This wheel guides and carries a 2 t rail cart. Its datum is the back face, on the axis, which seats against the axle's 50 mm shoulder and a 60 mm spacer; a frame leg stands 6 mm behind it.

The axle's seat is 40 mm m6 and 57 long, with a 1.5 fillet at the shoulder. A 12 × 8 × 45 key stands 3 mm out of it. A screwed plate, 90 across and 12 thick, clamps the wheel from outside; its inner face must bear 58 from the datum and its outer face lie flush.

The rolling diameter is 200. The rail's head spans 18.5 to 61.5 from the datum, with a groove on the datum's side, 40 wide and 25 deep, for guidance. Load is 8.4 kN, torque at most 238 N m. Floors are gritty, and worn treads are the usual complaint. 160 a year.

At 160 a year a pattern pays, and casting leaves out metal that I would otherwise cut away. The wheel is sand-cast in 42CrMo4, turned in two chuckings, broached, quenched and tempered against wear, and ground in the bore to H7.

A single flange at the back runs in the groove: 15 high, so 10 stays free below, and 15 thick at the root, 11 at the tip. Between its root fillet and edge chamfer the tread is flat from 18 to 68 from the datum, which covers the rail's head. Line contact over 43 mm gives roughly 270 MPa.

The back has a ring-shaped hollow, 40 deep, with sides drafted 7° so that the pattern draws. It leaves a 30 mm web, or 19 at its narrowest, between the hollow's corner fillet and the corner of the clamp plate's recess. A 2 mm chamfer in the bore clears the axle's fillet. If one wheel took all the torque, the key would bear 11,900 N / (3 × 33) = 120 MPa.

CAD program (FreeCAD, mm):

```python
"""Wheel."""

import FreeCAD as App
import Part
from FreeCAD import Vector

WHEEL_D = 200
WHEEL_W = 70  # tread 55 and flange 15, for 15 kg/m rail at 600 centres
FLANGE_H, FLANGE_TIP, FLANGE_ROOT = 15, 11, 15  # height, and thickness at tip and root
DISH_R, DISH_DEPTH, DISH_TAPER, DISH_FILLET = (38, 82), 40, 5, 10  # cast hollow in the wheel's back
END_PLATE_D = 90
END_PLATE_T = 12
SEAT_D = 40
HUB_CHAMFER = 2
WHEEL_KEY, WHEEL_KEY_SINK = (12, 8, 45), 5  # DIN 6885 A
KEY_CLEAR = 0.3  # over the key, in the hub
LEAD_IN, SHOULDER_R = 1, 0.8
HUB_L = WHEEL_W - END_PLATE_T


def turned(points):
    """Solid of revolution about Z, from (radius, height) points."""
    section = Part.makePolygon([Vector(x, 0, z) for x, z in points + points[:1]])
    return Part.Face(section).revolve(Vector(0, 0, 0), Vector(0, 0, 1), 360)


def rings(shape, radius, z):
    """Circular edges of a turned solid at a radius and height."""
    return [e for e in shape.Edges
            if len(e.Vertexes) == 1 and e.Vertexes[0].Point.isEqual(Vector(radius, 0, z), 1e-4)]


def dish():
    """The hollow in the wheel's back."""
    inner, outer = DISH_R[0] + DISH_TAPER, DISH_R[1] - DISH_TAPER
    hollow = turned([(DISH_R[0] - DISH_TAPER, -DISH_DEPTH), (DISH_R[1] + DISH_TAPER, -DISH_DEPTH),
                     (outer, DISH_DEPTH), (inner, DISH_DEPTH)])
    return hollow.makeFillet(DISH_FILLET, rings(hollow, inner, DISH_DEPTH) + rings(hollow, outer, DISH_DEPTH))


r, rim, bore, recess = WHEEL_D / 2, WHEEL_D / 2 + FLANGE_H, SEAT_D / 2, END_PLATE_D / 2 + 0.5
wheel = turned([(bore, HUB_CHAMFER), (bore + HUB_CHAMFER, 0), (rim - 3, 0), (rim, 3), (rim, FLANGE_TIP - 2), (rim - 2, FLANGE_TIP), (r, FLANGE_ROOT), (r, WHEEL_W - 2), (r - 2, WHEEL_W),
                (recess + LEAD_IN, WHEEL_W), (recess, WHEEL_W - LEAD_IN), (recess, HUB_L), (bore + LEAD_IN, HUB_L), (bore, HUB_L - LEAD_IN)])
wheel = wheel.makeFillet(4, rings(wheel, r, FLANGE_ROOT))
wheel = wheel.makeFillet(SHOULDER_R, rings(wheel, recess, HUB_L))
wheel = wheel.cut(dish())
keyway = Part.makeBox(bore + WHEEL_KEY[1] - WHEEL_KEY_SINK + KEY_CLEAR, WHEEL_KEY[0], WHEEL_W, Vector(0, -WHEEL_KEY[0] / 2, 0))
wheel = wheel.cut(keyway)

result = wheel
Part.show(result)
```
